Cats walk through this piece between the outdoors and a flap, and it carries an antenna winding 50 mm wide and 1.3 mm thick. With x from the centreline, y up from the housing's bottom edge and z from the door's indoor face into the room, it meets the housing at z 28 round an opening 142.6 mm wide, y 37.5 to 173, with 6 mm flap pivots at y 168 and two tongues 2 x 8 x 6 mm at x ±72.3, y 157; outside, it ends at z -70 in a sleeve 153.6 mm wide inside, whose lip starts at z -68 and presses on 3 mm foam. In the sill, a bridge of the housing 14.8 mm wide at x 0, y 33.5 to 37.5, reaches back to z 24.4; in the roof, two lenses 8.4 mm wide at x ±30 reach back to z 18.5. A 10 mm wide catch at x 0 reaches back to z 17.3, falls to y 21.8 and passes on a 38 N push, two motors at x 20.5 and 40, y 25.5 end at z -3.5, and a 28.5 mm lock disc turns at (-32, 26.5), z 21.6 to 24.1; rain and sun reach it, and 100,000 are needed a year.

Rain decides this shape. If a joint crossed the floor it would leak into the door, so one moulding runs from the flap right out through the sleeve's lip. It is ASA, which stands sunlight.

From z -14 outward the floor drops 16.5 mm below the sill, and 0.6 degrees of draft widens the passage toward the outside. That lets the core out and lets water run off. Under the catch is a gutter 13.8 mm wide with a 3.5 mm high drain to the outdoor floor. Its back wall at z 17 takes the push on the catch, and its lip at y 21.7 stops the catch's fall.

Walls are 2 mm, thinned to 1.3 mm where the mouth passes the lip. The step between them stops the lip once the foam is squeezed by 1.1 mm. A flange holds the foam on one side and locates the winding on the other. Notches in the front edge clear the disc and fit the tongues, half sockets close over the pivots, and two fins keep the motors from backing out.

The model, in CadQuery:

```python
"""Tunnel."""

from math import atan2, pi, radians, tan
import cadquery as cq

WALL = 2
PLAY = 0.3
DRAFT = 0.6
GATE_FLAT = 0.4
BOTH = (-1, 1)
SIZE = 210
TAPER = 2.5
FLAP = 28
FACE = 41
HALF, SILL, ROOF, SILL_R, ROOF_R = 71.3, 37.5, 173, 17, 1.5
TUNNEL, STEP, FLOOR, FLOOR_HALF, KNEE = 70, 14, 21, 34, 45
SLEEVE = 5.5
GASKET, GASKET_SQUEEZE, SPIGOT, KEY_Y, KEY = (2, 3), 0.8, 1.3, 157, (8, 6)
FLANGE = WALL - TUNNEL + GASKET[1] - GASKET_SQUEEZE
COIL_START = FLANGE + WALL
GUTTER_HALF, GUTTER_LIP, DRAIN_H = 6.9, 21.7, 3.5
HINGE = 168
PIVOT_D = 6
FLAP_T = 7
BRIDGE_LOW = 33.5
BRIDGE_HALF = 7.4
CAM_Y = 25.5
CAM_Z = 28.4
CAM_T = 3
ENTRY = dict(pivot=(79, 30.5), cam=40, spring=54, layer=37.2, gap=0.9)  # indoor catch
EXIT = dict(pivot=(52.5, 30.5), cam=20.5, spring=34, layer=33.7, gap=0.3)  # outdoor catch
MOTOR_L = 24
SHAFT_L = 10
MOTOR_Z = CAM_Z + CAM_T - SHAFT_L + 0.1
CRADLE = FLAP - FLAP_T / 2
STRIKE = FLAP_T / 2 + 0.4
HEEL = 2 * FLAP - FACE + WALL  # where the outdoor catch's back is guided
DIAL = (-32, 26.5)
DIAL_R = 14.25
EYE_X = 30
LENS = (8.4, 19)


def lean(length, angle=DRAFT):
    return length * tan(radians(angle))


def prism(section, z0, z1, draft=DRAFT):
    """The section at z0 drawn out to z1, its walls leaning in by the draft."""
    return cq.Workplane("XY", origin=(0, 0, z0)).placeSketch(section).extrude(z1 - z0, taper=draft)


def bar(x0, x1, y0, y1):
    return cq.Sketch().push([((x0 + x1) / 2, (y0 + y1) / 2)]).rect(x1 - x0, y1 - y0).reset()


def opening(grow):
    return (
        bar(-HALF - grow, HALF + grow, SILL - grow, ROOF + grow)
        .vertices(">Y").fillet(ROOF_R + grow).reset()
        .vertices("<Y").fillet(SILL_R + grow).reset()
    )


def bore(grow):
    """The tunnel's section, with its dished floor."""
    slope = atan2(KNEE - FLOOR, HALF - FLOOR_HALF)
    floor_half = FLOOR_HALF + grow * tan(slope / 2)
    knee = KNEE - grow * tan(pi / 4 - slope / 2)
    half, floor, roof = HALF + grow, FLOOR - grow, ROOF + grow
    points = [(-floor_half, floor), (floor_half, floor), (half, knee), (half, roof), (-half, roof), (-half, knee)]
    return (
        cq.Sketch().polygon(points + points[:1])
        .vertices("not >Y").fillet(10 + grow).reset()
        .vertices(">Y").fillet(ROOF_R + grow).reset()
    )


def flare(z):
    """How much further out each side of the tunnel lies at depth z than at the flap."""
    return lean(FLAP - z)


def pivot_sockets():
    """Housing and tunnel each have half of these."""
    return [
        cq.Workplane("YZ", origin=(s * (HALF - 1), HINGE, FLAP)).circle(PIVOT_D / 2 + 0.2).extrude(s * 6)
        for s in BOTH
    ]


def lens_slots():
    width, end = LENS[0] + PLAY, FLAP - (LENS[1] + PLAY) / 2
    return [
        prism(bar(s * EYE_X - width / 2, s * EYE_X + width / 2, ROOF - 2, ROOF + 4), FLAP, end, TAPER)
        for s in BOTH
    ]


def tunnel_keys(width, play=0):
    """Tongues of the housing that carry the tunnel just under the pivots"""
    x, h = HALF + WALL / 2, KEY[0] / 2 + play
    return [
        prism(bar(s * x - width / 2, s * x + width / 2, KEY_Y - h, KEY_Y + h), FLAP, FLAP - KEY[1] - 3 * play, 3)
        for s in BOTH
    ]


def tunnel_notches():
    """Notches in the tunnel's front edge for the outdoor catch, the bridge, the lock disc, the lenses, the pivots and the keys."""
    catch = bar(-GUTTER_HALF - PLAY, GUTTER_HALF + PLAY, GUTTER_LIP, SILL + 1)
    bridge = bar(-BRIDGE_HALF - 0.4, BRIDGE_HALF + 0.4, BRIDGE_LOW, SILL + 1)
    dial = cq.Sketch().push([DIAL]).circle(DIAL_R + PLAY + 0.3).reset()
    notches = [
        prism(section, FLAP, end, 3)
        for section, end in ((catch, HEEL), (bridge, FLAP - STRIKE - 0.1), (dial, FLAP - STRIKE - WALL - 0.8))
    ]
    return notches + lens_slots() + pivot_sockets() + tunnel_keys(2 * WALL, 0.1)


def drain():
    """Falls from under the outdoor catch to the tunnel's floor"""
    floor = FLOOR - flare(-STEP)
    high = prism(bar(-GUTTER_HALF, GUTTER_HALF, floor, SILL - WALL - flare(-STEP)), -STEP, HEEL - WALL)
    low = prism(bar(-GUTTER_HALF, GUTTER_HALF, floor, floor + DRAIN_H), -STEP, CRADLE - PLAY - 1.2)
    return high.union(low)


def make_tunnel():
    """Its mouth runs out through the sleeve's lip, so that no joint crosses the floor; a shoulder limits the gasket's squeeze."""
    tunnel = prism(bore(WALL + flare(FLANGE)), FLANGE, WALL - STEP)
    for wall, end in ((SPIGOT, -TUNNEL), (WALL, WALL - TUNNEL + PLAY)):
        tunnel = tunnel.union(prism(bore(wall + flare(FLANGE)), FLANGE, end))
    tunnel = tunnel.union(prism(opening(WALL + flare(WALL - STEP)), WALL - STEP, FLAP))

    flange = prism(bore(SLEEVE - PLAY), FLANGE, COIL_START).intersect(
        prism(bar(-SIZE, SIZE, FLOOR - SLEEVE + PLAY + GATE_FLAT, SIZE), FLANGE, COIL_START)
    )
    tunnel = tunnel.union(flange)

    # Fins under the sill keep the motors in their cradle
    for lock in (ENTRY, EXIT):
        fin = bar(lock["cam"] - 0.7, lock["cam"] + 0.7, CAM_Y - 0.5, SILL - 1)
        tunnel = tunnel.union(prism(fin, 1 - STEP, MOTOR_Z - MOTOR_L - 1 - PLAY))

    # Gutter round the outdoor catch: its back wall guides the catch, its lip is the down stop
    gutter = bar(-GUTTER_HALF - WALL, GUTTER_HALF + WALL, FLOOR - WALL - flare(WALL - STEP), SILL - 1)
    tunnel = tunnel.union(prism(gutter, WALL - STEP, CRADLE - PLAY))

    tunnel = tunnel.cut(prism(bore(flare(-TUNNEL)), -TUNNEL, -STEP))
    tunnel = tunnel.cut(prism(opening(flare(-STEP)), -STEP, FLAP))
    for tool in [drain(), *tunnel_notches()]:
        tunnel = tunnel.cut(tool)
    return tunnel


result = make_tunnel()
```
